An aircraft's fin turns as a whole, directly on its servo. This post joins the two. Heights are on the servo's axis, above its output face.

- The servo has a standard 25-tooth spline, 5 mm across and 3.5 high, with an M2 thread in its end.
- A plain plastic bearing of 9 mm bore surrounds the axis from 1 to 16 mm and takes the side load.
- The fin's underside lies at 17.5 mm. From there up to 33 mm the fin, about 5 mm thick here, is cut away on both sides over 9 mm of its chord, centred on the axis. This leaves a tongue 4 mm thick, open to both sides. It has two 2.2 mm cross holes, at 21.5 and 28.5 mm.
- Side load: 6 N, 70 mm above the fin's underside. Servo torque peaks at 0.8 N m, and travel is ±25°.
- The fin must come off without disturbing the servo.
- 200 a year.

I treat it as a shaft with a socket below and a fork above. It is turned to 8.96 mm for the 9 mm bearing, 32 mm long.

The foot is broached 3 mm deep for the servo's spline. An M2 screw through a 1 mm web draws it down. A 4.2 mm well above the web lets screw and driver in from the top.

The upper 15 mm are slotted 4.2 wide for the fin's tongue. Two M2 screws cross it, clear in one cheek and tapped in the other, so the fin comes off alone. A flat under their heads leaves the clear cheek 1.7 mm thick.

That cheek is the weak place. At the lower screw the side load gives 6 × 66 = 396 N mm. If this cheek took all of it, the stress would be about 230 MPa, so I choose 7075-T6, which yields near 500. Anodising protects the sliding surface.

CAD program (FreeCAD, mm):

```python
"""Fin post. Its broached foot is drawn onto the servo's spline by a screw; the fork on top grips the fin.

z runs up from the post's foot, which lies 0.5 above the servo's output face.
RUDDER_SERVO, FIN_Z and POST_Z are places in the aircraft's tail, where that face lies at z = 26.
"""

import FreeCAD as App
import Part
from FreeCAD import Vector
from math import cos, pi, sin

GAP = 0.2
SPLINE_D, SPLINE_H, SPLINE_TEETH, SPLINE_DEPTH = 5, 3.5, 25, 0.25  # standard 25T servo spline
RUDDER_SERVO = (0, 38, 26)
FIN_Z = 43.5
FIN_TONGUE = 4
FIN_SCREWS = (4, 11)
POST_D, POST_Z, POST_L = 9, 26.5, 32
ALONG_X = Vector(1, 0, 0)
ALONG_Z = Vector(0, 0, 1)


def block(x, y, z):
    """A box between two values on each axis."""
    return Part.makeBox(x[1] - x[0], y[1] - y[0], z[1] - z[0], Vector(x[0], y[0], z[0]))


def about(middle, size):
    return middle - size / 2, middle + size / 2


POST_SOCKET, POST_WEB, POST_WELL = RUDDER_SERVO[2] + SPLINE_H - POST_Z, 1, 4.2
POST_R, POST_SLOT, POST_FLAT = POST_D / 2 - 0.02, FIN_TONGUE + GAP, 3.8


def spline(grow=0):
    """Tips and roots of the servo spline's teeth."""
    radii = [SPLINE_D / 2 + grow, SPLINE_D / 2 + grow - SPLINE_DEPTH] * SPLINE_TEETH
    return [Vector(r * cos(pi * k / SPLINE_TEETH), r * sin(pi * k / SPLINE_TEETH), 0) for k, r in enumerate(radii)]


POST_SPLINE = spline(0.01)

r = POST_D / 2
part = Part.makeCylinder(POST_R, POST_L)
part = part.makeChamfer(0.5, [e for e in part.Edges if e.CenterOfMass.z < 0.01])
part = part.makeChamfer(1, [e for e in part.Edges if e.CenterOfMass.z > POST_L - 0.01])

# Well for the screw's head, and the screw's hole through the web
web_top = POST_SOCKET + POST_WEB
part = part.cut(Part.makeCylinder(POST_WELL / 2, POST_L - web_top, Vector(0, 0, web_top)))
part = part.cut(Part.makeCylinder(1.1, POST_L))

socket = Part.Face(Part.makePolygon(POST_SPLINE + POST_SPLINE[:1]))
part = part.cut(socket.extrude(ALONG_Z * POST_SOCKET))

for x in (about(0, POST_SLOT), (POST_FLAT, POST_D)):
    part = part.cut(block(x, about(0, POST_D), (FIN_Z - POST_Z, POST_L)))
part = part.removeSplitter()

screws = [Vector(0, 0, FIN_Z - POST_Z + z) for z in FIN_SCREWS]
for start in screws:
    part = part.cut(Part.makeCylinder(2.2 / 2, r, start, ALONG_X))
    part = part.cut(Part.makeCylinder(2 / 2, r, start, -ALONG_X))

result = part
Part.show(result)
```
